This is the structural plate inside a boom from which a 173 kg welding robot hangs. Positions are from the robot's vertical axis; plus is toward the column.

- It joins two boom side walls, 441 mm apart, which end at −185 mm. A cross rib's face stands at +195 mm.
- The boom's sloping end plate lands on its upper face at about −164 mm.
- A second cross rib, 9.5 mm thick, is welded onto the upper face from −5 to +4.5 mm, over the two middle screws.
- A separate seat plate hangs below on six M12 screws, at −145, 0 and +145 mm along the boom and 192 mm to each side. Shims, 2 mm thick before fitting, take up unevenness.
- One wall has a 12 mm vent hole at +113 mm, centred 12 mm above the part's underside. It must stay open.
- Load: 6 kN downward, 2.6 kN sideways.
- The finished boom is too large for the shop's milling table.
- Yearly need: 40.

Since the boom cannot be machined after welding, everything precise has to be done on the loose plate, and the shims take care of distortion. I laser-cut the pad from 19 mm S235, tap it flat on the bench and then weld it between the walls. The two middle threads come out under the second rib, so that rib's fillets must end 175 mm from the centreline, 11 mm short of the holes; otherwise weld metal runs into the threads.

It is 370 mm long. That reaches from the rib to 175 mm beyond the axis, so the end plate has something to stand on. Only the free end has its edges broken; the others lie in welds.

The thickness serves the threads: 19 mm is 1.6 times the diameter of an M12. Bending is mild, because the screws sit only 28 mm from the walls. With 3,000 N on each side, 3,000 × 28.5 / (370 × 19² / 6) gives about 4 MPa.

A notch 24 mm wide and 12 mm deep in one side edge keeps the vent open.

The model, in FreeCAD:

```python
"""Robot pad."""

import FreeCAD as App
import Part
from FreeCAD import Vector

EDGE_BREAK = 0.5
WALL_T = 9.53
COLUMN_W = 460
INNER_W = COLUMN_W - 2 * WALL_T
AXIS1_X = -1695
SEAT_M = 12
SEAT_SCREWS = [(x, y) for x in (-145, 0, 145) for y in (-192, 192)]
PAD_T = 19.05
PAD_L = 370
PAD_END_X = -1500
PAD_NOTCH = (24, 12)
SIGHT_HOLE = (-1582, 2805)

free_end_x = PAD_END_X - AXIS1_X - PAD_L
pad = Part.makeBox(PAD_L, INNER_W, PAD_T, Vector(free_end_x, -INNER_W / 2, 0))

# keeps the near wall's vent open
notch = Part.makeBox(
    PAD_NOTCH[0],
    2 * PAD_NOTCH[1],
    PAD_T,
    Vector(SIGHT_HOLE[0] - AXIS1_X - PAD_NOTCH[0] / 2, -INNER_W / 2 - PAD_NOTCH[1], 0),
)
notch = notch.makeFillet(6, [e for e in notch.Edges if e.BoundBox.ZLength > PAD_T / 2])
pad = pad.cut(notch)

# its free end, at the boom's tip
end_edges = [
    e for e in pad.Edges
    if abs(e.CenterOfMass.x - free_end_x) < 0.001 and e.BoundBox.YLength > INNER_W / 2
]
pad = pad.makeChamfer(EDGE_BREAK, end_edges)

pad = pad.cut([Part.makeCylinder(SEAT_M / 2, PAD_T, Vector(x, y, 0)) for x, y in SEAT_SCREWS])

result = pad
Part.show(result)
```
